The head closes the front of a 40 mm air cylinder, guides its rod and fixes it in a body. Positions run rearward from the body's front face.
- Body: M26 x 1.5 thread from 0 to 9 mm, 26.4 mm O-ring bore to 12, then a 45 mm seat. Return air arrives in the seat at 14.5.
- Barrel: outside 44, end at 22, O-ring bore 42.4 to 24.5, M42 x 1 thread to 31.
- Rod 13.95 mm; its bushing, 18.05 x 12, starts at -6. Rod seal 14 x 20, groove 4 wide.
- Piston stops at 35 on a 37/21 x 5 bumper, a ring with an 8 mm gap. Its 18 mm spear then reaches 15 and shuts an 18 x 24 cushion seal, groove 4.8 wide.
- Air trapped by the spear must brake 15.5 kg from 0.5 m/s, leaking away slowly.
- Pressure: 17 bar peak in the cushion, up to 9.4 bar elsewhere. Yearly need: 500.

All but the small air holes is round about one axis, so the head is turned from 6061-T6 bar. Nose, collar, bushing seat and rod seal groove come from one chucking, which keeps the rod true to the body.

A 36 mm waist, 5 mm long, leaves a ring room inside the 45 mm seat. Four 3 mm cross holes lead the air inward: 28 mm2 in all. Pins in the same holes hold the head while the barrel is screwed on. O-rings sit in both thread reliefs and in the collar, so the ring room is sealed on each side.

Behind the rod seal a 20 mm bore clears the spear by 1 mm a side and ends 2.6 mm ahead of its tip. Once the spear shuts the seal, air can leave only by a 0.8 mm hole into a cross hole. That hole sets the braking and is to be tested. The bumper sits in a seat 1 mm deep, which puts its face at 35. It must be glued in with its gap in line with the bleed hole, or it covers the hole's mouth and the trapped air can't leave.

CAD program (build123d, mm):

```python
"""Front head."""

import math
from collections import namedtuple
from build123d import *

BREAK, LEAD = 0.3, 0.5  # edge break and lead-in chamfer
PLAY = 0.05
Thread = namedtuple("Thread", "d pitch drill")
M26_FINE = Thread(26, 1.5, 24.5)
M42_FINE = Thread(42, 1, 41)
SEAT_D, FRONT_WALL = 45, 12  # the seat fits the head's collar, and clears the barrel's drawn skin
LIP = 1.2  # metal beside a groove
GLAND_W = 2.1
GLAND_DEPTH = 1.2
SPIGOT, SPIGOT_RELIEF, SPIGOT_ROOT = 9, 2.5, 40
FRONT_SPEAR_D = 18
SPEAR_ROOM = 2
CUSHION_GROOVE_W = 4.8
CUSHION_GROOVE_DEPTH = 3
BLEED_D, BLEED_L = 0.8, 3
FRONT_BLEED_X = 15
BUMPER_D = 37
BUMPER_T = 5
BUMPER_PROUD = 4
BUMPER_ROOM = 0.5
BUMPER_SEAT_D, BUMPER_SEAT = BUMPER_D + BUMPER_ROOM, BUMPER_T - BUMPER_PROUD
NOSE_D, NOSE_L, NOSE_RELIEF = 24, 6, 3
WAIST_D, WAIST_L, COLLAR_D, COLLAR_L = 36, 5, SEAT_D - 2 * PLAY, 5
ROD_BUSH_D, ROD_BUSH_L, ROD_CLEAR = 18, 12, 14.5
ROD_SEAL_D, ROD_SEAL_W = 20, 4
AIR_HOLE, AIR_HOLES, AIR_ROOM_D = 3, 4, FRONT_SPEAR_D + SPEAR_ROOM
PISTON_L = 20
ROD_SEAL_Y = ROD_BUSH_L - NOSE_L + LIP
AIR_ROOM_Y = ROD_SEAL_Y + ROD_SEAL_W + LIP
AIR_Y = FRONT_WALL + WAIST_L / 2
COLLAR_Y = FRONT_WALL + WAIST_L
HEAD_GLAND_Y = COLLAR_Y + (COLLAR_L - GLAND_W) / 2
BARREL_Y = COLLAR_Y + COLLAR_L
HEAD_END = BARREL_Y + SPIGOT
HEAD_FLOOR = HEAD_END - BUMPER_SEAT
FRONT_BLEED_Y = AIR_Y + AIR_HOLE / 2 + BLEED_L
HEAD_CUSHION_AT, PISTON_CUSHION_AT = (face - LIP - CUSHION_GROOVE_W for face in (HEAD_FLOOR, PISTON_L))


def half_section(points):
    """The sketch of a round piece, from (diameter, z) corners."""
    with BuildSketch(Plane.XZ) as sketch:
        with BuildLine():
            Polyline([(d / 2, z) for d, z in points], close=True)
        make_face()
    return sketch.sketch


def ring_section(inner, outer, start, width):
    return half_section([(inner, start), (outer, start), (outer, start + width), (inner, start + width)])


def socket(d, face, floor):
    """Corners of a shallow seat, from its chamfered mouth to the edge of its floor."""
    return [(d + 2 * BREAK, face), (d, face + math.copysign(BREAK, floor - face)), (d, floor)]


def to_axis(corners):
    return half_section([(0, corners[0][1]), *corners, (0, corners[-1][1])])


def stud(thread, root, tip, shoulder):
    """Corners of a threaded end, from its tip, chamfered to the root, to its shoulder."""
    return [(root, tip), (thread.d, tip + math.copysign((thread.d - root) / 2, shoulder - tip)), (thread.d, shoulder)]


HEAD_FRONT = [(NOSE_D - 2 * LEAD, -NOSE_L), (NOSE_D, LEAD - NOSE_L), *stud(M26_FINE, NOSE_D, -2 * LEAD, FRONT_WALL), (WAIST_D, FRONT_WALL),
              (WAIST_D, COLLAR_Y), (COLLAR_D - 2 * BREAK, COLLAR_Y), (COLLAR_D, COLLAR_Y + BREAK)]
HEAD_SPIGOT = stud(M42_FINE, SPIGOT_ROOT, HEAD_END, BARREL_Y)
HEAD_SEAT = socket(BUMPER_SEAT_D, HEAD_END, HEAD_FLOOR)
HEAD_CUSHION_GROOVE = (FRONT_SPEAR_D + 2 * CUSHION_GROOVE_DEPTH, HEAD_CUSHION_AT, CUSHION_GROOVE_W)
HEAD_GROOVES = [(NOSE_D, FRONT_WALL - NOSE_RELIEF, NOSE_RELIEF), (SEAT_D - 2 * GLAND_DEPTH, HEAD_GLAND_Y, GLAND_W), (SPIGOT_ROOT, BARREL_Y, SPIGOT_RELIEF)]

with BuildPart() as head:
    revolve(half_section([(ROD_CLEAR, -NOSE_L), *HEAD_FRONT, (COLLAR_D, BARREL_Y), *HEAD_SPIGOT[::-1], (ROD_CLEAR, HEAD_END)]), Axis.Z)
    for root, start, width in HEAD_GROOVES:
        revolve(ring_section(root, SEAT_D, start, width), Axis.Z, mode=Mode.SUBTRACT)
    with Locations(Plane.YX.offset(NOSE_L)):
        CounterSinkHole(ROD_BUSH_D / 2, ROD_BUSH_D / 2 + LEAD, ROD_BUSH_L, 90)
    revolve(ring_section(0, ROD_SEAL_D, ROD_SEAL_Y, ROD_SEAL_W), Axis.Z, mode=Mode.SUBTRACT)
    revolve(to_axis(HEAD_SEAT), Axis.Z, mode=Mode.SUBTRACT)
    with Locations((0, 0, HEAD_END)):
        Hole(AIR_ROOM_D / 2, HEAD_END - AIR_ROOM_Y)
    # Cross holes lead the return air in behind the rod seal; pins in them hold the head while the barrel is screwed on
    with PolarLocations(WAIST_D / 2, AIR_HOLES), Locations(Location((0, 0, AIR_Y), (0, 90, 0))):
        Hole(AIR_HOLE / 2, WAIST_D / 2)
    # The cushion seal's groove, and the stepped bleed hole that leads past it
    revolve(ring_section(0, *HEAD_CUSHION_GROOVE), Axis.Z, mode=Mode.SUBTRACT)
    with Locations((FRONT_BLEED_X, 0, HEAD_FLOOR)):
        CounterBoreHole(BLEED_D / 2, AIR_HOLE / 2, HEAD_FLOOR - FRONT_BLEED_Y, HEAD_FLOOR - AIR_Y)
    with Locations((FRONT_BLEED_X, 0, FRONT_BLEED_Y)):
        CounterSinkHole(BLEED_D / 2, AIR_HOLE / 2, BLEED_L, 118)

result = head.part
```
